- Carries the motor, gears and drive bearing of a robot vacuum's roller brush.
- Datum: roller axis; x rearward, y up; z outward from the brush frame's end wall, which leans away by 0.75° as it rises.
- Frame's screw holes (2.2 screws): (19, 21), (−30, 2).
- Motor: against z = 0 on the frame's side, axis at (−18, 35). Boss 10; two M2.5 holes 16 apart, on a line at 60° to x; threads 3 deep. 74 g.
- Gear pins: 2 × 14, knurled at the end in the case, from z 1, at (−4.0, 26.9) and (−13.6, 14.6). Gears reach up to z 12.6. Motor's pinion: from z 2.4. Gear on the first pin: radius 13.1 from z 3, with a recess 5.2 wide up to z 5.2 for the pin's boss. Idler on the second pin: radius 10.2 from z 7.4, on a hub from z 5.2. Roller's gear: radius 11.5 from z 7.4, on a hub 13.8 wide from z 5.2.
- Bearing on the roller axis: 12 × 18 × 4, sealed, from z 1.2.
- A lid closes the case at z 13.2, with two 2.2 screws, and holds the pins' far ends. Rims under it reach 3 into the case and locate it by the walls round the motor and the first pin, with 0.05 of play.
- Roller: 0.1 N m peak, 1,300 rpm. Idler pin load: up to 19 N.
- Hair and grit outside, grease inside.
- 200,000 a year.

Motor, pins and bearing must keep their distances, so one moulded shell holds all of them. It is made of acetal (POM). PC-ABS shrinks less and more evenly, which would keep gear centres truer, but grease cracks PC-ABS that stays under stress, and a pin of 2 in a hole of 1.96 stretches its boss by 2%, where about 0.5% is safe for years. Acetal bears both. The model has the finished sizes, and the mould is cut larger for acetal's shrinkage of about 2%. Should that stray by 0.2% of the size, the widest gear centres, 20 apart, move by 0.04, which changes the play of 0.16 between their teeth by 0.03. The lid stands in the same grease with a bearing pressed into it, so its designer is asked for acetal too.

The shell follows the gears closely, with a 1.8 floor and 1.6 walls. The pins are pressed into holes of 1.96 in bosses that rise to z 5. Each hole grips over its last 2.8, after a lead-in that keeps the pin straight as it enters.

The bearing is pressed into a ring with a bore of 17.94, against a shoulder 1 wide. That shoulder locates the roller's drive end.

The motor's boss centres in a hole of 10.1. Under its screw heads the floor is thinned to 1.5, so an M2.5 × 4 screw reaches 2.5 into the 3 mm threads.

Two flat ears take the frame's screws. Small pads under them, up to 0.3 high, make up for the wall's lean, so the case stands square to the roller. The mould opens along the gear axes, without slides.

CAD program (CadQuery, mm):

```python
"""Roller gearcase, of acetal. Sizes are the finished part's; the mould adds the shrinkage."""

import math
import cadquery as cq

DRAFT = 0.75
THIN = 1.8
SMALL_BOSS, SMALL_PILOT, SMALL_CLEAR = 4.8, 1.75, 2.4  # for 2.2 thread-forming screws
TIGHT = 0.06
CASE_D = 13.2
GEAR_PIN = 2
PIN_Z = 1
PIN_GRIP = 0.04
PIN_BOSS = 5
PIN_BOSS_D = 4.6
MOTOR_HOLES = 16
MOTOR_SEAT = 1.5
DRIVE_BEARING = (12, 18, 4)
DRIVE_BEARING_Z = 1.2
ROLLER_GEARS, IDLER_TEETH, ROLLER_MOTOR = [(0.6, 12, 42), (0.8, 15, 26)], 24, (-18, 35)
ROLLER_EARS, ROLLER_CASE_SCREWS = [(19, 21), (-30, 2)], [(-26.1, 21.5), (10, 13)]


def polar(at, r, angle):
    return at[0] + r * math.cos(math.radians(angle)), at[1] + r * math.sin(math.radians(angle))


def heading(a, b):
    return math.degrees(math.atan2(b[1] - a[1], b[0] - a[0]))


def between(a, ra, b, rb):
    """The point at ra from a and rb from b, to the left of the line from a to b."""
    d = math.dist(a, b)
    return polar(a, ra, heading(a, b) + math.degrees(math.acos((ra * ra + d * d - rb * rb) / (2 * ra * d))))


def centres(module, pinion, wheel):
    return module * (pinion + wheel) / 2


def slant(rise):
    return rise * math.tan(math.radians(DRAFT))


ORIGIN = (0, 0)
ROLLER_GEAR = polar(ROLLER_MOTOR, centres(*ROLLER_GEARS[0]), -30)
ROLLER_IDLER = between(ORIGIN, centres(ROLLER_GEARS[1][0], IDLER_TEETH, ROLLER_GEARS[1][2]), ROLLER_GEAR, centres(*ROLLER_GEARS[1][:2], IDLER_TEETH))
ROLLER_MOTOR_TURN = heading(ROLLER_MOTOR, ROLLER_GEAR) + 90


def discs(d, places, z):
    return cq.Workplane("XY", origin=(0, 0, z)).pushPoints(places).circle(d / 2)


def hull_arcs(circles):
    """Of a band drawn anticlockwise round circles (centre, radius): each circle, and the angles between which the band lies on it."""
    normals = [heading(a, b) - math.degrees(math.acos((ra - rb) / math.dist(a, b))) for (a, ra), (b, rb) in zip(circles, circles[1:] + circles[:1])]
    return [(at, r, start, start + (end - start) % 360) for (at, r), start, end in zip(circles, normals[-1:] + normals, normals)]


def hull(circles, z, grow=0):
    sketch = cq.Workplane("XY", origin=(0, 0, z))
    for i, (at, r, start, end) in enumerate(hull_arcs(circles)):
        first = polar(at, r + grow, start)
        sketch = sketch.lineTo(*first) if i else sketch.moveTo(*first)
        sketch = sketch.threePointArc(polar(at, r + grow, (start + end) / 2), polar(at, r + grow, end))
    return sketch.close()


def holes(d, places, z0, z1):
    return discs(d, places, z0).extrude(z1 - z0)


def pilots(d, places, mouth, end):
    """Cored holes for thread-forming screws, which have their size half way."""
    return discs(d + slant(abs(end - mouth)), places, mouth).extrude(end - mouth, taper=DRAFT)


def pin_holes(body, d, places, mouth, end, lead):
    """Blind holes that grip over their last 2.8 mm at most, after a lead-in."""
    taper = max(lead, abs(end - mouth) - 2.8)
    lead_in = discs(d + 2 * lead, places, mouth).extrude(
        math.copysign(taper, end - mouth), taper=math.degrees(math.atan(lead / taper))
    )
    return body.cut(holes(d, places, mouth, end)).cut(lead_in)


def gearcase(circles, pins, screws, motor, turn):
    """Open case with the seat of a 385 motor, bosses for the gears' pins and for the lid's screws."""
    body = (
        hull(circles, 0, slant(CASE_D)).extrude(CASE_D, taper=DRAFT)
        .cut(hull(circles, CASE_D, -1.6).extrude(THIN - CASE_D, taper=DRAFT))
        .union(discs(PIN_BOSS_D, pins, THIN).extrude(PIN_BOSS - THIN, taper=1.5))
    )
    body = pin_holes(body, GEAR_PIN - PIN_GRIP, pins, PIN_BOSS, PIN_Z, 0.3)
    return (
        body.union(discs(SMALL_BOSS + 0.3, screws, THIN).extrude(CASE_D - THIN, taper=DRAFT))
        .cut(pilots(SMALL_PILOT, screws, CASE_D, 3.5))
        .cut(holes(10.1, [motor], 0, THIN))
        .cut(holes(2.8, motor_screws(motor, turn), 0, THIN))
        .cut(holes(6.4, motor_screws(motor, turn), MOTOR_SEAT, THIN))
    )


def motor_screws(motor, turn):
    return [polar(motor, MOTOR_HOLES / 2, turn + a) for a in (0, 180)]


ROLLER_OUTLINE = [(ORIGIN, 13.6), (ROLLER_GEAR, 15.6), (ROLLER_MOTOR, 14), (ROLLER_IDLER, 13)]

case = gearcase(ROLLER_OUTLINE, [ROLLER_GEAR, ROLLER_IDLER], ROLLER_CASE_SCREWS, ROLLER_MOTOR, ROLLER_MOTOR_TURN)
for ear, root in zip(ROLLER_EARS, (ROLLER_GEAR, ROLLER_IDLER)):
    arm = [(ear, 3.4), (polar(root, 11, heading(root, ear)), 5)]
    case = case.union(hull(arm, 0).extrude(THIN, taper=DRAFT))
    case = case.union(discs(4.4, [ear], 0).extrude(-slant(ear[1]) - 0.02))
case = case.cut(holes(SMALL_CLEAR, ROLLER_EARS, -1, THIN))

_, outside, width = DRIVE_BEARING
case = case.union(discs(outside + 3.4, [ORIGIN], THIN).extrude(DRIVE_BEARING_Z + width - THIN, taper=1.5))
case = pin_holes(case, outside - TIGHT, [ORIGIN], DRIVE_BEARING_Z + width, DRIVE_BEARING_Z, 0.2)
case = case.cut(discs(outside - 2, [ORIGIN], DRIVE_BEARING_Z).extrude(-DRIVE_BEARING_Z, taper=2))

result = case
```
